- Props up the backrest of a weight bench.
- Upper end: welded to a pivot sleeve, 25 mm outside and 109 mm long.
- Lower end: welded to a catch rod, 25 mm in diameter and 102 mm long, which rests in two notched plates.
- The two axes are parallel, 490.5 mm apart and square to the strut.
- The strut must swing freely between the notched plates, whose inner faces are 70 mm apart.
- Load: 15 kN of compression with the backrest flat.
- Painted with the sleeve and rod after welding, in a hot-cured powder.
- 2,000 a year.

A plain tube does this best: 50 x 25 mm with 2.5 mm walls, in S235. At 15 kN it sees under 50 MPa, and at 490.5 mm it is too stocky to buckle, so the width is there for the joints rather than for strength. Laid with its 50 mm side along the rod, it gives long welds that keep the rod square, and still leaves 10 mm to each notched plate.

The ends are sawn square, 7.5 mm short of each axis. There the wide walls just touch the round bar with their inner edges and leave a natural groove for the weld. Only the narrow walls need milling, to a 25 mm cope.

Welding closes both ends, so a 6 mm hole in one wide wall, 50 mm from the pivot, lets the hot air out during curing.

The model, in CadQuery:

```python
"""Strut."""

import cadquery as cq

WALL = 2.5
CORNER = 5
STRUT = (25, 50)
BAR = 25
VENT = 6
STRUT_L = 490.5
COPE = 7.5  # the strut's ends stop so far from the bars' axes


def bar(width, height, corner):
    """A rounded bar along x, between the strut's ends."""
    return (
        cq.Workplane("YZ", origin=(COPE, 0, 0))
        .rect(width, height)
        .extrude(STRUT_L - 2 * COPE)
        .edges("|X")
        .fillet(corner)
    )


tube = bar(*STRUT, CORNER).cut(
    bar(STRUT[0] - 2 * WALL, STRUT[1] - 2 * WALL, CORNER - WALL)
)

copes = (
    cq.Workplane("XY")
    .pushPoints([(0, 0), (STRUT_L, 0)])
    .circle(BAR / 2)
    .extrude(STRUT[1], both=True)
)

vent = cq.Workplane("ZX").center(0, 2 * BAR).circle(VENT / 2).extrude(STRUT[0])

result = tube.cut(copes).cut(vent)
```
